We need the frame round the front opening of a robot's sealed steel hull. A removable cover closes on it through a soft gasket, 6 mm thick and squeezed to 4. The joint must keep out hose water (IP65), and mechanics open it with hand tools.

Datum: the middle of the hull's front deck edge, x to the rear. The hull's two side walls are 6 mm plate with outer faces at y ±220. Their top edges are level with the front edge. An upright wall closes the rear at x = 255. The frame lies on these edges, meets the upright wall, and becomes part of the hull.

Drive motors go in and out through it. Each is 205 mm long with its shaft and 94 mm wide, and lies lengthwise. Nothing limits the height above. 60 a year.

The motor sets the opening. I make it 211 mm long, which leaves 3 mm at each end of the 205, and 394 mm wide. Round it runs a flat frame 23 mm wide, 257 × 440 mm outside, so that it reaches 2 mm past the front edge for the weld and ends flush with the side walls.

It is laser cut in one piece from 6 mm S235, the same steel as the walls it is welded to. One piece leaves no joint across the gasket's face.

Ten M6 threads sit on the frame's middle line, 139 mm apart along front and rear and 117 mm along the sides. Six millimetres of plate give them six full turns without nuts inside the hull. The threads are drilled and tapped in a jig after cutting. With 23 mm of width, gasket remains on both sides of every screw. The threads open into the hull, though, and water can creep down them from under the screws' heads. So every screw goes in with medium-strength thread lock, which seals it and still yields to hand tools, and gets fresh thread lock each time the cover is closed.

The model, in OpenSCAD:

```openscad
// Hatch rim. x = 0 lies 490 mm behind the front deck edge, and z = 0 is the frame's underside.

$fn = 96;

PLATE = 6;
TRACK_Y = 300;  // from the robot's middle to the middle of a track
BAY = 80;       // from there back to the hull's side wall
HULL_Y = TRACK_Y - BAY;
DECK_X = -490;
HOUSE_X = -235;
RIM_W = 23;
HATCH_X = [DECK_X - 2, HOUSE_X];
eps = 0.01;

module oblong(x0, x1, y0, y1, r) {
    translate([x0 + r, y0 + r])
        offset(r = r)
            square([x1 - x0 - 2 * r, y1 - y0 - 2 * r]);
}

module block(x0, x1, y0, y1, z0, z1, r) {
    translate([0, 0, z0])
        linear_extrude(z1 - z0)
            oblong(x0, x1, y0, y1, r);
}

module pierce(spots, d, t) {
    for (spot = spots)
        translate([spot[0], spot[1], -eps])
            cylinder(d = d, h = t + 2 * eps);
}

function rim_screws(x0, x1) =
    let (edge = RIM_W / 2, y = HULL_Y - edge)
    concat(
        [for (x = [x0 + edge, x1 - edge], k = [-3, -1, 1, 3]) [x, y * k / 3]],
        [for (side = [-1, 1]) [(x0 + x1) / 2, side * y]]
    );

module rim(x0, x1, t, hole) {
    difference() {
        block(x0, x1, -HULL_Y, HULL_Y, 0, t, 2);
        block(x0 + RIM_W, x1 - RIM_W, RIM_W - HULL_Y, HULL_Y - RIM_W, -eps, t + eps, 4);
        pierce(rim_screws(x0, x1), hole, t);
    }
}

rim(HATCH_X[0], HATCH_X[1], PLATE, 6);
```
